A long plasma head is built from two side walls with a gas bar on top, and its front end needs closing. With heights from the gas outlet and widths from the head's centre, the walls reach ±45 mm and up to 54 mm, and meet each other 9 mm right of centre. The gas bar is 44 mm wide and reaches 74 mm. The part must seal the bar's 10 mm gas bore, centred at 62 mm, against 0.1 bar, using an O-ring of 11 × 2 mm. It must also hold the walls together, by M5 threads 12 mm deep at ±20 mm, height 21 mm, and at ±35 mm, height 45 mm. Below 10 mm the end must stay free, since a plate there is taken off for cleaning. It may add 20 mm to the head; 60 are made each year.

One flat plate does both jobs: two screws go into each wall, so the plate bridges the joint between them while it presses on the seal. It is milled from 6061, like the walls, so they expand together, and hard anodised.

The plate is 15 mm thick. The M5 heads are sunk 5 mm, which leaves 10 mm under them and puts 10 mm of an M5 × 20 into the wall.

The O-ring sits in a round pocket, 15 mm across and 1.5 mm deep, around the gas bore. The plate lands metal to metal on the walls, so with the gas bar's end flush with theirs the 2 mm cord is squeezed by 25%, however hard the screws are tightened. Each 0.1 mm that the bar stands back lowers this by 5 points, so the ends are lined up before the bar is screwed down. At 0.1 bar the gas pushes with only about 2 N.

The outline follows the head: 90 mm wide over the walls, then sloping in to 44 mm at the gas bar. Its lower edge is at 14 mm, clear of the plate that comes off.

The part in CadQuery (millimetres):

```python
"""Head end cap, laid flat: x is the width from the head's centre, y the height from the gas outlet.

z = 0 is the face that lies against the head, and z points outward.
"""

import cadquery as cq

CLEAR = {3: 3.4, 4: 4.5, 5: 5.5, 6: 6.6, 8: 9}  # clearance holes
HEAD_W = 90
HEAD_H = 74
END_CAP_T = 15
END_CAP_Z = 14
WALL_TOP = 54
DISTRIBUTOR_W = 44
CORD_GROOVE = (2.6, 1.5)
RING_POCKET = 15
WATER_X = 35
GAS_Z = 62
END_SCREWS = [(s * x, z) for s in (-1, 1) for x, z in ((20, 21), (WATER_X, 45))]

CAP_HEAD = {3: (5.5, 2.5), 4: (7, 3), 5: (8.5, 4), 6: (10, 5), 8: (13, 6)}  # head, key
GAS_SEALS = [(0, GAS_Z)]


def end_cap(seals):
    w, top = HEAD_W / 2, DISTRIBUTOR_W / 2
    return (
        cq.Workplane("XY")
        .polyline([(-w, END_CAP_Z), (w, END_CAP_Z), (w, WALL_TOP), (top, HEAD_H), (-top, HEAD_H), (-w, WALL_TOP)])
        .close()
        .extrude(END_CAP_T)
        .copyWorkplane(cq.Workplane("XY", origin=(0, 0, END_CAP_T)))
        .pushPoints(END_SCREWS)
        .cboreHole(CLEAR[5], CAP_HEAD[5][0] + 1, 5)
        .copyWorkplane(cq.Workplane("XY"))
        .pushPoints(seals)
        .circle(RING_POCKET / 2)
        .cutBlind(CORD_GROOVE[1])
    )


result = end_cap(GAS_SEALS)
```
